Between a thigh stump and the hard shells of its prosthetic socket goes a soft sleeve, worn against the skin all day. Heights count from its closed end. At 33.5 mm the socket's inside is 54 mm from the axis at the inner and outer sides and 57.4 mm at the front and rear, until the lace draws it in; the stump has a radius of 51.5 mm. Both widen by about 6.6° upward. The stump's tip is at 7 mm. The socket's brim crosses the axis at 239.5 mm and rises 1 in 4 to the front and 1 in 5 to the outside; skin mustn't touch it. In the end sits a steel disc, 30 mm across and 3 mm thick, 1 mm in from the end face, which a magnet, 25 mm across and standing 1 mm out of the socket's floor, pulls with up to 180 N. The sleeve is washed daily. Plan for 1,500 a year.

Skin contact, sweat and daily washing point to silicone. It is pressed in a mould from a weighed charge, and the cone lets the core out.

At the sides the wall fills the 2.5 mm between stump and socket near the end; at the front and rear 3.4 mm stays free until the lace draws the shell in. The wall thins to about 1.8 mm at the top, where the sleeve has to stretch over the widest part of the thigh. The top is cut parallel to the brim and stands 12 mm above it, so that the skin meets silicone first.

The closed end is 7 mm thick in the middle. A pocket 30 mm across and 4 mm deep takes the steel disc with its face 1 mm in, where the magnet reaches it, and 3 mm of silicone stays between disc and stump. The disc is bonded over its whole back: 180 N on 707 mm² is 0.25 MPa. The end rounds into the side with a large radius, so it finds its place in the socket.

The part in FreeCAD (millimetres):

```python
"""Liner. Its closed end lies at z = 8.5; +x points to the heel, -y to the outside."""

import math
import FreeCAD as App
import Part
from FreeCAD import Vector


def tan(degrees):
    return math.tan(math.radians(degrees))


BASE_FLOOR = 6
CUP_WALL = 2.5
LOCK_PROUD = 1
KEEPER_D = 30
KEEPER_THICK = 3
SHELL_R, SHELL_LEVEL, SHELL_TAPER, SHELL_WALL, SHELL_SHIFT = 60, 42, 6.6, 2.5, 3.5
BRIM = 248
BRIM_FALL = (0.25, 0.2)
LINER_WALL, LINER_TAPER, LINER_TOP = 2.5, 0.3, 260  # it thins toward its top


def half_section(points):
    """What is revolved about z: (radius, height) round the section. (u, v, r) is reached by an arc, counterclockwise if r is positive."""
    edges = []
    for a, b in zip(points, points[1:] + points[:1]):
        start, end = Vector(a[0], 0, a[1]), Vector(b[0], 0, b[1])
        if len(b) > 2:
            chord = end - start
            rise = math.copysign(abs(b[2]) - math.sqrt(max(b[2] ** 2 - chord.Length**2 / 4, 0)), b[2])
            middle = (start + end) * 0.5 + Vector(chord.z, 0, -chord.x).normalize() * rise
            edges.append(Part.Arc(start, middle, end).toShape())
        else:
            edges.append(Part.LineSegment(start, end).toShape())
    return Part.Face(Part.Wire(edges))


def shell_r(z, out=0):
    """The radius of the shells' cone at a height, out from their outer face."""
    return SHELL_R + out + (z - SHELL_LEVEL) * tan(SHELL_TAPER)


BRIM_NORMAL = Vector(*BRIM_FALL, 1).normalize()
LINER_END = BASE_FLOOR + CUP_WALL


def liner_section(inset):
    out, end = -SHELL_WALL - SHELL_SHIFT - inset, LINER_END + inset * 2.8
    return half_section([(0, end), (24 - inset, end), (shell_r(SHELL_LEVEL, out), SHELL_LEVEL, 36.5 - inset), (shell_r(290, out + LINER_TAPER * inset), 290), (0, 290)])


liner = liner_section(0).revolve(Vector(0, 0, 0), Vector(0, 0, 1), 360)
liner = liner.cut(liner_section(LINER_WALL).revolve(Vector(0, 0, 0), Vector(0, 0, 1), 360))

# everything above the sloping brim
above = Part.makeCylinder(200, 200, Vector(0, 0, BRIM) + BRIM_NORMAL * (LINER_TOP - BRIM), BRIM_NORMAL)
liner = liner.cut(above)

keeper = Part.makeCylinder(KEEPER_D / 2, LOCK_PROUD + KEEPER_THICK, Vector(0, 0, LINER_END))
liner = liner.cut(keeper)

result = liner
Part.show(result)
```
